- Closes the visible end of a rail between two cargo boxes.
- Datum: the rail's end face, at its inner edge and mid-height.
- Rail: hollow, 44 wide and 30 high. M4 threads, 12 deep, lie 13 and 35 mm from the inner edge.
- Beside the rail's outer edge is an open space 12 mm wide, which must be hidden too. A silver cover begins beyond it, 56 mm from the inner edge.
- At the rail's front end, the upper box begins 2 mm beyond the end face and hangs 0.5 mm below the rail's top edge.
- M4 × 20 button-head screws, heads 7.6 across and 2.2 high, must not stand out.
- Hands and luggage touch it: allow 50 N. Wiped with household cleaners.
- 6,000 a year.

The cap has to cover the rail's end and the gap beside it, 56 mm in all. It is 54.5 mm wide and 28 high, 1 mm inside the rail's free edges and 0.5 mm short of the silver cover, and 14 mm deep. A 55 mm cap would have no gap to that cover, and the play in the screw holes alone lets it sit up to 0.25 mm too far out. The 0.5 mm gap takes up this play and leaves 0.25 mm for the tolerances of the parts.

At 6,000 a year a small mould pays, and PC-ABS stands knocks. The cap is a hollow shell with 2.5 mm side walls and 1° of draft, open toward the rail.

Two columns run from the front wall to the rail's end. They take the screws' clamping force, so the thin rim isn't squeezed. They are 8 mm across at the rail and widen toward the front, which lets them leave the mould.

The screw seats are 3 mm below the front face, which sinks the 2.2 mm heads by 0.8. A 20 mm screw then enters the rail by 9 mm. The seats lie in a pad raised by 0.8 mm.

CAD program (OpenSCAD, mm):

```openscad
// Rail cap.

$fn = 96;
eps = 0.01;
ARC_STEPS = 24;

THIN_WALL = 2.5;
SLOPE = tan(1);
CLEAR_4 = 4.5;  // ISO 273 medium
CORE_X = 211;
RAIL_W = 44;
RAIL_PORTS = [180, 202];
RAIL_CAP_W = 56.5;  // less 1 at each side: the cap ends 0.5 short of the silver cover
RAIL_CAP_H = 28;
RAIL_CAP_D = 14;
RAIL_CAP_PAD = 40;
RAIL_CAP_STEP = 0.8;

RAIL_CAP_X = CORE_X - RAIL_W + RAIL_CAP_W / 2;
ROOM_D = RAIL_CAP_D - RAIL_CAP_STEP / 2 - THIN_WALL;

function arc(c, r, from, to) =
    [for (i = [0:ARC_STEPS])
        let (a = from + (to - from) * i / ARC_STEPS)
        c + r * [cos(a), sin(a)]];

// A boss or core pin that is d across at z = 0 and widens upward.
module tapered(d, length, taper = 1) {
    cylinder(h = length, r1 = d / 2, r2 = d / 2 + taper * SLOPE * length);
}

// A block with corners of radius r at z = 0, drafted inward by taper degrees,
// its top edge rounded by top_r; the draft goes on below z = 0 by the given depth.
module drafted_block(w, d, h, r, taper, top_r = 0, below = 0) {
    t = tan(taper);
    top = top_r > 0
        ? arc([r - (h - top_r) * t - top_r / cos(taper), h - top_r], top_r, taper, 90)
        : [[r - h * t, h]];
    hull()
        for (x = [-1, 1], y = [-1, 1])
            translate([x * (w / 2 - r), y * (d / 2 - r), 0])
                rotate_extrude()
                    polygon(concat([[0, -below], [r + below * t, -below]], top, [[0, h]]));
}

module rail_cap_pad(z) {
    translate([RAIL_CAP_X - 2, 0, z - RAIL_CAP_STEP])
        drafted_block(RAIL_CAP_PAD, RAIL_CAP_H - 6, RAIL_CAP_STEP, 1, 10, below = eps);
}

// It stands on the rail's end, z = 0, with its front upward; the rail's inner edge is at x = 167, its mid-height at y = 0.
module rail_cap_skin() {
    difference() {
        union() {
            translate([RAIL_CAP_X, 0, 0])
                drafted_block(RAIL_CAP_W - 2, RAIL_CAP_H, RAIL_CAP_D - RAIL_CAP_STEP, 3, 1, top_r = 1.5);
            rail_cap_pad(RAIL_CAP_D);
        }
        for (x = RAIL_PORTS)
            translate([x, 0, RAIL_CAP_D - 3])
                tapered(8.5, 4);
    }
}

// A screw boss, 8 across at the rail, that flares into the room's ceiling.
module port_boss() {
    t = 11 * SLOPE;
    a = atan(t);
    r = THIN_WALL / 2;
    c = [4 + (ROOM_D - r) * t + r / cos(a), ROOM_D - r];
    rotate_extrude()
        polygon(concat(
            [[0, -2 * eps], [4 - 2 * eps * t, -2 * eps]],
            arc(c, r, 180 - a, 90),
            [[c[0], ROOM_D + eps], [0, ROOM_D + eps]]
        ));
}

module rail_cap_room() {
    difference() {
        translate([RAIL_CAP_X, 0, 0])
            drafted_block(RAIL_CAP_W - 2 - 2 * THIN_WALL, RAIL_CAP_H - 2 * THIN_WALL, ROOM_D,
                          1.6, 1, top_r = THIN_WALL / 2, below = eps);
        for (x = RAIL_PORTS)
            translate([x, 0, 0])
                port_boss();
    }
    for (x = RAIL_PORTS)
        translate([x, 0, RAIL_CAP_D - 2])
            mirror([0, 0, 1])
                tapered(CLEAR_4, RAIL_CAP_D - 2 + eps);
}

difference() {
    rail_cap_skin();
    rail_cap_room();
}
```
